Thin plastic shells hold no thread. On our bait boat, six hopper hinges and the two sides of a propeller guard are screwed to such shells, and each place needs one anchor behind the skin.

Datum is the shell's inner face. Two M3 screws come through it square, 28 mm apart, and reach between 3.6 and 4.3 mm beyond it. The flat area behind a hinge is 50 mm long, with at least 5 mm to each side of the line of screws; depth is free to 20 mm.

The worst pull is about 370 N on a screw, when a tipped hopper hits its stop. The outside is wet, and at the guard it is under water. Nothing may leak in along a screw, and the screws must come out for repair years later. We need 4,800 a year, one pattern for all eight places.

One bonded bar with two threads serves every place. I saw it from 8 mm square brass, 36 mm long, so little more than drilling and tapping remains. Brass does not rust and lets stainless screws out again.

The threads are blind. They are tapped 5.5 mm deep, 1.2 mm more than the longest screw reaches, and the drill's point ends about 7 mm down. That leaves 1 mm of solid metal, so water that creeps along a screw stops in the hole.

With 3.6 mm of thread engaged, the sheared area is roughly 20 mm², and 370 N makes under 20 MPa. The 8 mm width keeps 4 mm to each side of the screws, inside the flat, and 36 mm leaves 4 mm beyond each hole's centre. The broad face gives 36 x 8 mm for the bond.

CAD program (build123d, mm):

```python
"""Backing block."""

import math
from build123d import *

def tan(angle):
    return math.tan(math.radians(angle))


HIGH = (Align.CENTER, Align.CENTER, Align.MAX)
HINGE_HOLES = 28
BACKING_L, BACKING_W, BACKING_TAP = 36, 8, 5.5  # square bar; its threads are blind, so that no water follows a screw


def blind_thread(d, pitch, deep):
    """Room of a tapped hole below z = 0; the drill goes 1.5 pitches further than the tap."""
    core, drilled = (d - pitch) / 2, deep + 1.5 * pitch
    return turned([(0, 0), (d / 2, 0), (d / 2, -deep), (core, -deep), (core, -drilled), (0, -drilled - core / tan(59))])


def turned(outline, axis=Axis.Z):
    """A solid of revolution from (radius, height) corners, about z or about x."""
    with BuildPart() as piece:
        with BuildSketch(Plane.XZ):
            Polygon(*(outline if axis == Axis.Z else [(h, r) for r, h in outline]), align=None)
        revolve(axis=axis)
    return piece.part


with BuildPart() as backing:
    Box(BACKING_L, BACKING_W, BACKING_W, align=HIGH)
    with GridLocations(HINGE_HOLES, 0, 2, 1):
        add(blind_thread(3, 0.5, BACKING_TAP), mode=Mode.SUBTRACT)

result = backing.part
```
